Four hundred times a year this plate closes the carrier of a cycloidal reducer, lying on three pillars with M10 threads on a 143 mm circle, 18 degrees either side of 60, 180 and 300, and 8 mm dowel holes on 138 mm at those middle angles. Up from its underside, it carries a 182 mm bore main bearing whose top is at 19 mm with a 1.5 mm shim above, three 35 mm crank bearing cups from 7.25 to 17.25 at 70.875 mm radius (0, 120 and 240 degrees), which push upward and need their preload set from above, and a 100 mm tube bearing from 16.5 to 26.5. Rotating parts pass over it from 27.5 mm up, and it hands the pillars half of a rare 4,900 N m stop.

Three kinds of bearing must share one stiff plate and stay in line with the carrier below. It is sand cast in ductile iron, then bolted to its own carrier for grinding, boring and reaming, so the two remain a pair.

At 26.5 mm thick it holds the whole tube bearing and stays under the rotating parts. The crank bores run straight through, so cups, graded shims and circlips all go in from above. Their 37 mm circlip grooves leave 1.4 mm to the run-out groove of the main seat, the thinnest wall here.

A 190 mm rim, 6 mm thick, presses the shim and the bearing's inner ring down. Counterbores 11 mm deep sink the 10 mm screw heads. Six screws clamping 35 kN each hold about 2,250 N m by friction; the dowels take the rest of the 2,450 N m. Wells 9 mm wide let the dowels drop in before they grip.

The model, in build123d:

```python
"""End plate. Its underside, which lies on the pillars, is z = 0."""

import math
from build123d import *

CASE_H = 72.5
CASE_Z = 1.5  # the output flange stands this far out of the case
MODULE = 1.75
PLANET_TEETH = 33
SUN_TEETH = 48
CRANKS = 3
CRANK_R = MODULE * (SUN_TEETH + PLANET_TEETH) / 2
CRANK_ANGLES = [360 / CRANKS * k for k in range(CRANKS)]
MAIN_BORE = 182
MAIN_OUTER_W = 18
MAIN_INNER_W = 19.5
MAIN_SHIM_T = 1.5
CASE_TOP = CASE_Z + CASE_H
BELT_TOP = CASE_TOP - MAIN_OUTER_W
PLATE_Z = BELT_TOP + 0.5
PLATE_TOP = CASE_TOP + 9
PILLAR_ANGLES = [a + 180 / CRANKS for a in CRANK_ANGLES]
PLATE_D = 190
PLATE_H = PLATE_TOP - PLATE_Z
PLATE_RIM_Z = BELT_TOP + MAIN_INNER_W + MAIN_SHIM_T
PLATE_BORE = 96
SCREW_CIRCLE, SCREW_SPREAD = 143, 18
SCREW_ANGLES = [a + side * SCREW_SPREAD for a in PILLAR_ANGLES for side in (-1, 1)]
SCREW_HOLE_D, COUNTERBORE_D, COUNTERBORE_H = 11, 17.5, 11
DOWEL_CIRCLE = 138
DOWEL_D = 8
DOWEL_WELL_D, DOWEL_WELL_H = 9, 12  # the dowels drop in this far before they grip
TAPER_OD = 35
TAPER_T = 11.75
SPACER_T = 6  # sets the upper bearing toward the overhung planet, so that both bearings carry alike
CRANK_SHIM_T = 1
CUP_TOP = BELT_TOP + SPACER_T + TAPER_T
BORE_CLIP_GROOVE_D, BORE_CLIP_GROOVE_W, BORE_CLIP_T = 37, 1.6, 1.5  # DIN 472, 35
BORE_CLIP_Z = CUP_TOP + CRANK_SHIM_T
BORE_GROOVE_Z = BORE_CLIP_Z + BORE_CLIP_T - BORE_CLIP_GROOVE_W  # the preload holds the circlip against the groove's upper wall
TUBE_BEARING_OD = 100
TUBE_BEARING_W = 10
TUBE_Z = PLATE_TOP - TUBE_BEARING_W
MAIN_SEAT_D = MAIN_BORE + 0.03  # m5
TUBE_BEARING_SEAT_D = TUBE_BEARING_OD + 0.01  # H7: the thin rings keep their own play
CUP_SEAT_D = TAPER_OD - 0.02  # N6 in carrier and end plate: play round a cup would be backlash at the output
DOWEL_HOLE_D = DOWEL_D - 0.01  # N7, reamed through end plate and pillar together
EDGE = 0.5
LEAD = 1
MOUTH = 0.3  # at the dowel wells and the rim's lower edge
RELIEF_W, RELIEF_H = 1.1, 0.25  # run-out groove at a ground shoulder
DRILL_POINT = 140
UP = (Align.CENTER, Align.CENTER, Align.MIN)


def polar(radius, angle):
    return radius * math.cos(math.radians(angle)), radius * math.sin(math.radians(angle))


def on_circle(diameter, angles, z=0):
    return [(*polar(diameter / 2, angle), z) for angle in angles]


def half_section(*corners):
    """The section of a turned piece from its corners: (diameter, z), or (diameter, z, chamfer)."""
    with BuildSketch(Plane.XZ, mode=Mode.PRIVATE) as section:
        Polygon(*[(d / 2, z) for d, z, *_ in corners], align=None)
        for d, z, *size in corners:
            if size:
                chamfer(section.vertices().sort_by_distance((d / 2, z, 0))[0], size[0])
    return section.sketch


def relief(d, z, way, inside=False):
    """The corners of a run-out groove in the diameter d, from the shoulder at z, up (1) or down (-1)."""
    floor = d + 2 * RELIEF_H * (1 if inside else -1)
    return [(floor, z), (floor, z + way * RELIEF_W), (d, z + way * RELIEF_W)]


def blind_hole(d, depth, core_d, core_depth):
    """A hole down from z = 0 with a chamfered mouth: d wide to depth, then the drill's hole and point."""
    point = core_d / 2 / math.tan(math.radians(DRILL_POINT / 2))
    with BuildPart(mode=Mode.PRIVATE) as hole:
        revolve(half_section((0, 0), (d + 2 * MOUTH, 0), (d, -MOUTH), (d, -depth), (core_d, -depth), (core_d, -core_depth), (0, -core_depth - point)), Axis.Z)
    return hole.part


rim, seat = PLATE_RIM_Z - PLATE_Z, TUBE_Z - PLATE_Z
with BuildPart() as plate:
    revolve(half_section(
        (PLATE_BORE, 0, EDGE), (MAIN_SEAT_D, 0, LEAD), *relief(MAIN_SEAT_D, rim, -1)[::-1], (PLATE_D, rim, MOUTH), (PLATE_D, PLATE_H, EDGE),
        (TUBE_BEARING_SEAT_D, PLATE_H, EDGE), (TUBE_BEARING_SEAT_D, seat), (PLATE_BORE, seat)), Axis.Z)
    with Locations(*on_circle(2 * CRANK_R, CRANK_ANGLES, PLATE_H)):  # seats of the upper cups
        CounterSinkHole(CUP_SEAT_D / 2, CUP_SEAT_D / 2 + EDGE, PLATE_H, 90)
    with Locations(*on_circle(2 * CRANK_R, CRANK_ANGLES, BORE_GROOVE_Z - PLATE_Z)):
        Cylinder(BORE_CLIP_GROOVE_D / 2, BORE_CLIP_GROOVE_W, align=UP, mode=Mode.SUBTRACT)
    with Locations(*on_circle(SCREW_CIRCLE, SCREW_ANGLES, PLATE_H)):
        CounterBoreHole(SCREW_HOLE_D / 2, COUNTERBORE_D / 2, COUNTERBORE_H, PLATE_H)
    well = blind_hole(DOWEL_WELL_D, DOWEL_WELL_H / 2, DOWEL_WELL_D, DOWEL_WELL_H)
    with Locations(*on_circle(DOWEL_CIRCLE, PILLAR_ANGLES, PLATE_H)):
        add(well, mode=Mode.SUBTRACT)
        Hole(DOWEL_HOLE_D / 2, PLATE_H)

result = plate.part
```
